- This piece is the fixed half of a robot's shoulder hinge. It joins the shoulder shaft to the hinge on which the upper arm swings.
- Datum: hinge axis, along y; the shaft's flange face is 54 mm away along z.
- Flange: 43 mm across, M4 threads at x = ±15, y = ±7, and a 4 mm dowel at x = −16. Screws can only be reached from the hinge side.
- Hinge: a gear wheel enters from one side with a hexagon of 17 mm across flats, 12 mm long, and a trunnion from the other with a round 17 mm spigot, 10 mm long. Their shoulders seat at y = ±18.5.
- The swinging link's plates have inner faces at y = ±22. The outer rings of their hinge bearings, 37 mm across, reach further in, to y = ±19.5.
- A 4.5 mm lead with plugs already fitted leaves the hollow shaft and must go in sideways.
- A cover is screwed to both side faces, 39 mm from the hinge.
- Torque: 31 N m at peak about the hinge, and as much about the shaft's axis.
- 200 a year.

A hub, a neck and a foot have to pass 31 N m over 54 mm. I mill them from one piece of 6061-T6, half way from each side.

The body is 37 mm wide, as the hinge seats require, and clears the link's plates by 3.5 mm on each side, but their bearings' outer rings by only 1 mm. A hexagon broached through the hub takes both neighbours: it drives the gear wheel's hexagon, and its flats centre the round spigot. The hub's radius of 12.5 mm leaves 2.7 mm outside the hexagon's corners.

The foot is 41 mm wide and 8 mm thick. The neck is only 16 mm, so that the M4 heads fit under the foot and go in from the side. A 3.2 mm fillet just clears those heads.

A 7 mm slot, open at one side and 20 mm deep, lets the lead be laid in. Where it cuts the neck the modulus is about 1,380 mm³, so 31 N m about the hinge gives 22 MPa. The same torque about the shaft's axis gives under 25 MPa of shear.

The dowel hole locates the foot. Blind M3 threads in the sides hold the cover.

The model, in CadQuery:

```python
"""Shoulder knuckle."""

import math
import cadquery as cq

SHOULDER_X = 178
SHAFT_END = 124
HUB_HEX = 17
KNUCKLE_W, KNUCKLE_NECK, KNUCKLE_R, KNUCKLE_FOOT, KNUCKLE_FOOT_T = 37, 16, 12.5, 41, 8
FOOT_SCREWS, FOOT_DOWEL = [(u, w) for u in (-15, 15) for w in (-7, 7)], (-16, 0)  # every arm flange
PITCH = {3: 0.5}
CLEAR = {4: 4.5}


def mirrored(half):
    """A polygon that is symmetric about x = 0, from its corners at +x."""
    return [*half, *[(-x, y) for x, y in half[::-1]]]


SHOULDER_KNUCKLE = SHOULDER_X - SHAFT_END
COVER_SCREW = 15
HUB_MOUTH, LEAD_SLOT = 20.6, 7  # lead-in round the hexagon's corners; a lead with its plugs on is laid sideways into the foot's slot
SLOT_END, SLOT_RUN, SLOT_DEPTH = 7, 20, 20  # inner end, the way out, depth

length = SHOULDER_KNUCKLE
under = length - KNUCKLE_FOOT_T
face = KNUCKLE_W / 2


def cover_hole(m, depth):
    """Blind tapped hole in the +y side, with its tap drill and drill point."""
    drill = m - PITCH[m]
    drilled = depth + 3 * PITCH[m]
    return (
        cq.Workplane("XY", origin=(0, 0, length - COVER_SCREW))
        .polyline([
            (0, face),
            (m / 2, face),
            (m / 2, face - depth),
            (drill / 2, face - depth),
            (drill / 2, face - drilled),
            (0, face - drilled - 0.3 * drill),
        ])
        .close()
        .revolve(360, (0, 0), (0, 1))
    )


# neck and foot, with the round hub
body = (
    cq.Workplane("XZ")
    .polyline(mirrored([
        (KNUCKLE_NECK / 2, 0),
        (KNUCKLE_NECK / 2, under),
        (KNUCKLE_FOOT / 2, under),
        (KNUCKLE_FOOT / 2, length),
    ]))
    .close()
    .extrude(face, both=True)
    .union(cq.Workplane("XZ").circle(KNUCKLE_R).extrude(face, both=True))
)
neck = KNUCKLE_NECK / 2 + 1
body = body.edges("|Y").edges(cq.selectors.BoxSelector((-neck, -1, 5), (neck, 1, KNUCKLE_R))).fillet(6)
body = body.edges("|Y").edges(cq.selectors.BoxSelector((-neck, -1, under - 1), (neck, 1, under + 1))).fillet(3.2)

# foot screws, dowel and lead slot
top = cq.Workplane("XY", origin=(0, 0, length))
body = body.copyWorkplane(top).pushPoints(FOOT_SCREWS).hole(CLEAR[4], KNUCKLE_FOOT_T)
body = body.copyWorkplane(top).pushPoints([FOOT_DOWEL]).hole(4, KNUCKLE_FOOT_T)
body = (
    body.copyWorkplane(top)
    .center(SLOT_END + SLOT_RUN / 2, 0)
    .slot2D(SLOT_RUN + LEAD_SLOT, LEAD_SLOT)
    .cutBlind(-SLOT_DEPTH)
)

# hexagon through the hub
body = body.cut(cq.Workplane("XZ").polygon(6, HUB_HEX / math.cos(math.pi / 6)).extrude(face, both=True))

# hub mouth and cover screw on both sides
mouth = cq.Workplane(obj=cq.Solid.makeCone(
    HUB_MOUTH / 2, HUB_HEX / 2, (HUB_MOUTH - HUB_HEX) / 2, cq.Vector(0, face, 0), cq.Vector(0, -1, 0)
))
for tool in (mouth, cover_hole(3, 8)):
    body = body.cut(tool).cut(tool.mirror("XZ"))

result = body
```
